20,000 times a year a motorised toy block needs the gear that drives its output wheel, in a greased train of module 0.5. It turns on a fixed 1.5 mm pin between the gear before it, whose end is taken as z = 0, and a boss at z = 6.8: an acetal pinion of ten teeth, 9 mm away and ending at z = 2.25, drives it 2.6 to 1, and it drives an acetal wheel of 30 teeth, 10.5 mm away from z = 2.65 to 6.65, at 2.5 to 1. The output shaft, 6.6 mm thick, runs past at that same 10.5 mm, and a slip clutch limits the output to 0.1 N m at up to 50 rpm.

The two ratios give 26 teeth on the wheel and 12 on the pinion, and both centre distances come out standard. The wheel's tip circle is 13.8 mm, which leaves 10.5 - 6.9 - 3.3 = 0.3 mm to the output shaft.

This pinion carries the highest tooth load in the train: 0.1 N m / 7.5 mm = 13.3 N. It meets the output wheel over 3.8 mm, so with an assumed form factor of 0.3 the root sees 13.3 / (3.8 x 0.5 x 0.3) = 23 MPa. PA6 takes that, and it runs better on the acetal mates than acetal would. An outward shift of 0.4 module thickens the pinion's roots.

The wheel is 2.2 mm thick and ends before the output wheel begins. The whole gear is 6.55 mm long, so it keeps some end play, and a short hub bears on the boss. Wheel and pinion are moulded in one piece with a 1.6 mm bore; three gate scars are sunk in dimples in the wheel's back.

The model, in CadQuery:

```python
"""Fourth gear, the wheel's back on Z = 0, which is z = 0.1 in the brief. FOURTH_Z and OUTPUT_ZS count from 3.6 below the brief's z = 0."""

import math
import cadquery as cq

FINE_LEAD_IN = 0.15
MODULE, PRESSURE_ANGLE, BACKLASH, SHIFT = 0.5, 20, 0.08, 0.4
WHEEL_ADDENDUM, PINION_DEDENDUM, STUB_ADDENDUM = 1.2, 1.4, 0.9
PINION_TEETH = 10
WHEEL_TEETH = 26
LAST_PINION = 12
GEAR_PLAY = 0.1
FOURTH_WHEEL_T = 2.2
FOURTH_Z = 3.7
OUTPUT_ZS = (6.25, 10.25)
GEAR_HUB_D, GEAR_HUB_L = 3.4, 0.2
GATES, GATE_CIRCLE, GATE_DIMPLE_D, GATE_DIMPLE = 3, 7.6, 1.8, 0.2  # dimples that sink the scars of the pin gates
PIN_D = 1.5
GEAR_BORE = PIN_D + GEAR_PLAY


def polar(radius, angle):
    return radius * math.cos(math.radians(angle)), radius * math.sin(math.radians(angle))


GEAR_GATES = [polar(GATE_CIRCLE / 2, 360 / GATES * k) for k in range(GATES)]


def gear_outline(teeth, pinion):
    """Involute teeth, one centred on +X. Pinions are shifted outward and wheels as far inward; the smallest are stubbed."""
    shift, addendum, dedendum = (SHIFT, STUB_ADDENDUM if teeth <= PINION_TEETH else 1, PINION_DEDENDUM) if pinion else (-SHIFT, WHEEL_ADDENDUM, 1.25)
    angle, pitch = math.radians(PRESSURE_ANGLE), MODULE * teeth / 2
    base, tip, root = pitch * math.cos(angle), pitch + MODULE * (shift + addendum), pitch + MODULE * (shift - dedendum)
    thickness = MODULE * (math.pi / 2 + 2 * shift * math.tan(angle)) - BACKLASH / 2

    def flank(radius, middle, side):
        at = math.acos(min(1, base / radius))
        return polar(radius, middle + side * math.degrees(thickness / (2 * pitch) + math.tan(angle) - angle - math.tan(at) + at))

    foot, step = root + 0.3 * MODULE, 360 / teeth
    start = max(base, foot)
    outline = cq.Workplane("XY").moveTo(*flank(foot, 0, -1))
    for k in range(teeth):
        if start > foot:
            outline = outline.lineTo(*flank(start, k * step, -1))
        outline = (
            outline.threePointArc(flank((start + tip) / 2, k * step, -1), flank(tip, k * step, -1))
            .lineTo(*flank(tip, k * step, 1))
            .threePointArc(flank((start + tip) / 2, k * step, 1), flank(start, k * step, 1))
        )
        if start > foot:
            outline = outline.lineTo(*flank(foot, k * step, 1))
        outline = outline.threePointArc(polar(root, (k + 0.5) * step), flank(foot, (k + 1) * step, -1))
    return outline.close()


wheel_t = FOURTH_WHEEL_T
pinion_teeth = LAST_PINION
length = OUTPUT_ZS[1] - FOURTH_Z

wheel = gear_outline(WHEEL_TEETH, False).extrude(wheel_t)
pinion = gear_outline(pinion_teeth, True).extrude(length - GEAR_HUB_L)
hub = cq.Workplane("XY").circle(GEAR_HUB_D / 2).extrude(length)
bore = cq.Workplane("XY").circle(GEAR_BORE / 2).extrude(length)
dimples = cq.Workplane("XY").pushPoints(GEAR_GATES).circle(GATE_DIMPLE_D / 2).extrude(GATE_DIMPLE)

result = (
    wheel.union(pinion)
    .union(hub)
    .cut(bore)
    .faces("<Z")
    .edges(cq.selectors.NearestToPointSelector((0, 0, 0)))
    .chamfer(FINE_LEAD_IN)
    .cut(dimples)
)
```
